This body holds a drone's seed-metering roller, 30 mm across and 35 mm long, on a 6 mm shaft. The roller's flutes are 11 mm wide, and its top turns to the right. From the roller's centre, x right and y along the shaft: a 13 x 5 mm bearing starts at y = 18, and a bearing cover closes the end at y = -25, where the roller goes in. A gear motor's axis is at x = -32, its face at y = 22.5, with two M3 screws 17 mm apart; it gives up to 1 N m through spur gears. Seed enters 32 mm up through 44.6 x 36 mm, from a funnel screwed on at (21, 26) and (-21, -26). A brush 11 mm thick leans 45° to the right, its back 37 mm out, with two screws 22 mm apart. The hopper's floor is 36 mm down; about x = 4 it has four screws on a 32 mm square and a spout with a 24 x 2 mm flange. Ash, dust, five a year.

So many faces at odd angles, five times a year, call for sintered PA12 with 2 mm walls. Sintering isn't true enough for bearing and cover, so the 30.8 mm bore and the 13.05 mm bearing seat are milled in line afterwards. The bearing is bonded in.

The bore lies 0.4 mm from the roller on the side that turns upward, so seed can't slip past there. Behind the brush the passage widens, so that wiped seed falls freely into a chute. The chute narrows to 15 mm above the spout, whose flange is trapped between the hopper's floor and a recess in the housing's foot.

The motor sits on a 2.5 mm flange. Two gussets tie it to the body, because a flange that bends would let the gears out of mesh. Ears at two corners take the funnel's screws, four bosses take the floor's, and two pilots beside the bore take the cover's.

The model, in CadQuery:

```python
"""Meter housing."""

import math
import cadquery as cq

SPOUT_BORE = 16
SPOUT_FLANGE = (24, 2)
ROLLER_D = 30
METER_X, METER_END, METER_LOW, METER_TOP, METER_ROOM, METER_WALL = -4, 25, -36, 32, 36, 2
METER_BORE = 30.8
COVER_D = 35
COVER_SCREWS = 40
METER_FEET = 32
METER_EAR, EAR_T, THROAT_KNEE, CHUTE_W, CHUTE_Z = (21, 26), 3, 14, 34, -16
BEARING_SEAT, BEARING_W = 13.05, 5  # a 686 bearing, bonded in
BRUSH_ANGLE, BRUSH_T, BRISTLE_L, BRUSH_BACK, BRUSH_SCREWS = 45, 11, 16, 6, 22  # as thick as a flute is wide, so the stopped roller shuts
MODULE = 1
PINION_TEETH = 28
WHEEL_TEETH = 36
GEAR_MOTOR_HOLES = 17
GEAR_MOTOR_FLANGE = 2.5
GUSSET_L, GUSSET_T, GUSSET_Z = 22, 2.5, 14.75
GEAR_CENTRES = MODULE * (PINION_TEETH + WHEEL_TEETH) / 2
BRUSH_REACH = ROLLER_D / 2 + BRISTLE_L + BRUSH_BACK
CLEAR = {2.5: 2.9, 3: 3.4, 4: 4.5}
TAPPING_PILOT = {2.2: 1.7, 2.9: 2.3, 3: 2.4}


def polar(r, degrees, start=(0, 0)):
    return start[0] + r * math.cos(math.radians(degrees)), start[1] + r * math.sin(math.radians(degrees))


def turned(point, degrees):
    return polar(point[1], degrees + 90, polar(point[0], degrees))


BRUSH_LOW, BRUSH_HIGH = (turned((BRUSH_REACH, s * BRUSH_T / 2), BRUSH_ANGLE) for s in (-1, 1))
THROAT_W = 2 * BRUSH_HIGH[0]


def rounded(width, height, radius):
    return cq.Sketch().rect(width, height).vertices().fillet(radius)


def meter_flange():
    """Where funnel and meter meet, with an ear at two corners."""
    base = cq.Workplane("XY", origin=(0, 0, METER_TOP - EAR_T))
    plate = base.placeSketch(rounded(THROAT_W + 2 * METER_WALL, METER_ROOM + 2 * METER_WALL, METER_WALL)).extrude(EAR_T)
    ear = (METER_EAR[0], METER_EAR[1] - 4)
    ears = (
        cq.Workplane("XY", origin=(0, 0, METER_TOP - EAR_T))
        .pushPoints([ear, turned(ear, 180)])
        .slot2D(16, 8, 90)
        .extrude(EAR_T)
    )
    return plate.union(ears)


METER_EARS = [METER_EAR, turned(METER_EAR, 180)]


def seed_way():
    """The meter's inside, seen along the roller. Only the side that turns upward lies close to it;
    behind the brush, bristles and seed have 11 mm or more all the way down to the spout."""
    left, right = -METER_X - CHUTE_W / 2, -METER_X + CHUTE_W / 2
    return (
        cq.Workplane("XZ")
        .polyline([
            (-THROAT_W / 2, METER_TOP), (-THROAT_W / 2, THROAT_KNEE), (left, 2), (left, CHUTE_Z), (right, CHUTE_Z),
            (BRUSH_LOW[0], 0), BRUSH_LOW, BRUSH_HIGH, (THROAT_W / 2, METER_TOP),
        ])
        .close()
    )


def cover():
    disc = cq.Workplane("XZ").circle(COVER_D / 2).extrude(METER_END)
    return disc.union(cq.Workplane("XZ").slot2D(COVER_SCREWS + 8, 8, 90).extrude(METER_END))


room, flange = METER_ROOM / 2, METER_END - GEAR_MOTOR_FLANGE
floor = cq.Plane((-METER_X, 0, METER_LOW), (1, 0, 0), (0, 0, 1))


def chute(wall):
    mouth = rounded(CHUTE_W + 2 * wall, METER_ROOM + 2 * wall, 0.5 + wall)
    neck = rounded(SPOUT_BORE - 1 + 2 * wall, SPOUT_BORE - 1 + 2 * wall, SPOUT_BORE / 2 - 1 + wall)
    return (
        cq.Workplane(floor)
        .placeSketch(
            neck.moved(cq.Location(cq.Vector(0, 0, SPOUT_FLANGE[1]))),
            mouth.moved(cq.Location(cq.Vector(0, 0, CHUTE_Z - METER_LOW))),
        )
        .loft(ruled=True)
    )


def bore(diameter, depth):
    """A bore along the roller, from the cover's end."""
    return cq.Workplane("XZ", origin=(0, -METER_END, 0)).circle(diameter / 2).extrude(-depth)


housing = (
    seed_way()
    .offset2D(METER_WALL, "intersection")
    .extrude(room + METER_WALL, both=True)
    .union(cq.Workplane("XZ").circle(METER_BORE / 2 + METER_WALL).extrude(room + METER_WALL, both=True))
    .intersect(
        cq.Workplane("XY", origin=(0, 0, CHUTE_Z - METER_WALL))
        .box(2 * THROAT_W, 2 * METER_ROOM, METER_TOP - CHUTE_Z + METER_WALL, centered=(True, True, False))
    )
)
housing = housing.union(chute(METER_WALL))
housing = housing.union(
    cq.Workplane(floor).placeSketch(rounded(METER_FEET + 8, METER_FEET + 8, 4)).extrude(SPOUT_FLANGE[1] + 1.5)
)
housing = housing.union(
    cq.Workplane(floor).rarray(METER_FEET, METER_FEET, 2, 2).circle(3.5).extrude(CHUTE_Z - METER_LOW)
)
housing = housing.union(meter_flange()).union(cover())
housing = housing.union(cq.Workplane("XZ").circle(BEARING_SEAT / 2 + 3).extrude(-METER_END))

# the motor's flange
housing = housing.union(
    cq.Workplane("XZ", origin=(-GEAR_CENTRES, METER_END, 0))
    .moveTo(6, 0)
    .slot2D(12 + 2 * GUSSET_Z + GUSSET_T, 2 * GUSSET_Z + GUSSET_T)
    .moveTo(0, 0)
    .circle(3.7)
    .rarray(1, GEAR_MOTOR_HOLES, 1, 2)
    .circle(CLEAR[3] / 2)
    .extrude(GEAR_MOTOR_FLANGE)
)

# gussets keep the gears in mesh
for z in (GUSSET_Z, -GUSSET_Z):
    housing = housing.union(
        cq.Workplane("XY", origin=(-GEAR_CENTRES, flange, z))
        .polyline([(0, 0), (GUSSET_L, -GUSSET_L), (GUSSET_L, METER_END - flange), (0, METER_END - flange)])
        .close()
        .extrude(GUSSET_T / 2, both=True)
    )

housing = housing.cut(seed_way().extrude(room, both=True)).cut(chute(0))
housing = (
    housing
    .cut(bore(METER_BORE, METER_END + room))
    .cut(bore(BEARING_SEAT, METER_END + room + BEARING_W))
    .cut(bore(11, 2 * METER_END))
)
housing = housing.cut(
    cq.Workplane("XZ", origin=(0, -METER_END, 0))
    .rarray(1, COVER_SCREWS, 1, 2)
    .circle(TAPPING_PILOT[2.9] / 2)
    .extrude(-(METER_END - room + 0.5))
)
housing = housing.cut(
    cq.Workplane("XY", origin=(0, 0, METER_TOP)).pushPoints(METER_EARS).circle(1.6).extrude(-EAR_T)
)
housing = housing.cut(
    cq.Workplane("XY", origin=(0, 0, BRUSH_REACH))
    .rarray(1, BRUSH_SCREWS, 1, 2)
    .circle(1.25)
    .extrude(METER_WALL)
    .rotate((0, 0, 0), (0, 1, 0), 90 - BRUSH_ANGLE)
)
housing = housing.cut(cq.Workplane(floor).circle(SPOUT_FLANGE[0] / 2 + 0.2).extrude(SPOUT_FLANGE[1]))
housing = housing.cut(
    cq.Workplane(floor).rarray(METER_FEET, METER_FEET, 2, 2).circle(TAPPING_PILOT[2.9] / 2).extrude(9)
)

result = housing
```
